- Keeps the strands of a chain curtain evenly spaced in front of a mower's blades, so that no gap opens for stones.
- Datum: the axis of the curtain's rod, 6 mm in diameter, running sideways; z up, x from the middle.
- Strands: 28 chains at 23.4 mm pitch, wire 4 mm, links 25 long inside and 16 wide outside, hung by their top links on the rod. They must swing fore and aft.
- Above: a bumper tube whose underside is at z 28.5, directly over the plane behind the rod. It can carry the comb.
- Sides: plates at x ±336.
- The rod is held by three clips, 18 high, at x 0 and ±164.
- Load: the chains' own weight leaning sideways on a 45 degree bank, under 1 N each, and knocks from stones.
- Grass, mud, hosing. 300 a year.

On a side slope the chains would all slide to the low end of a bare rod. A slotted plate behind the rod stops each one by its top link, without 27 loose spacers to thread on.

The forces are tiny, so 2 mm S235 is enough; it is there for the knocks. The plate is 650 long, which leaves 11 at each side, and 43.5 high, from the bumper tube's underside down to 15 below the rod.

There are 28 slots at the 23.4 pitch, each 5.5 wide: the 4 mm wire plus 1.5, so paint and mud do not jam it. They run from the lower edge up to 10 above the rod. The top link can thus stand across the plate and swing fore and aft, and dirt falls out below. Between the slots remain teeth of about 18 mm, to which the rod's clips are fixed. Laser cutting makes outline and slots in one go, and nothing needs bending.

The second link sets the lower edge: it lies crosswise, 16 wide, with its top 18 below the rod. Teeth that reach down to 23 would stop it after about 3 degrees of swing to the rear. With the edge at 15, the teeth's rear corners lie 15.8 from the rod's axis, and the second link passes under them.

CAD program (build123d, mm):

```python
"""Front comb. It spaces the front curtain's strands. Drawn flat: y is the height above the rod's axis, and z runs aft from the face toward the rod, 3.1 behind that axis."""

from build123d import *

WALL_X = 330
COMB_LOW = -15  # from the rod's axis; the second link, crosswise with its top at -18, swings back under it
CHAIN_D = 4
CHAIN_STRANDS = 28
CHAIN_STEP = 23.4
CURTAIN_Z = 235
COMB_T = 2
CHAIN_XS = [(k - (CHAIN_STRANDS - 1) / 2) * CHAIN_STEP for k in range(CHAIN_STRANDS)]
TUBE_D = 25
FRONT_BUMPER_Z = 276

low, top = COMB_LOW, FRONT_BUMPER_Z - TUBE_D / 2 - CURTAIN_Z
with BuildPart() as p:
    with BuildSketch():
        with Locations((0, (low + top) / 2)):
            Rectangle(2 * (WALL_X - 5), top - low)
        with Locations(*[(x, low) for x in CHAIN_XS]):
            SlotOverall(2 * (10 - low), CHAIN_D + 1.5, rotation=90, mode=Mode.SUBTRACT)
    extrude(amount=COMB_T)

result = p.part
```
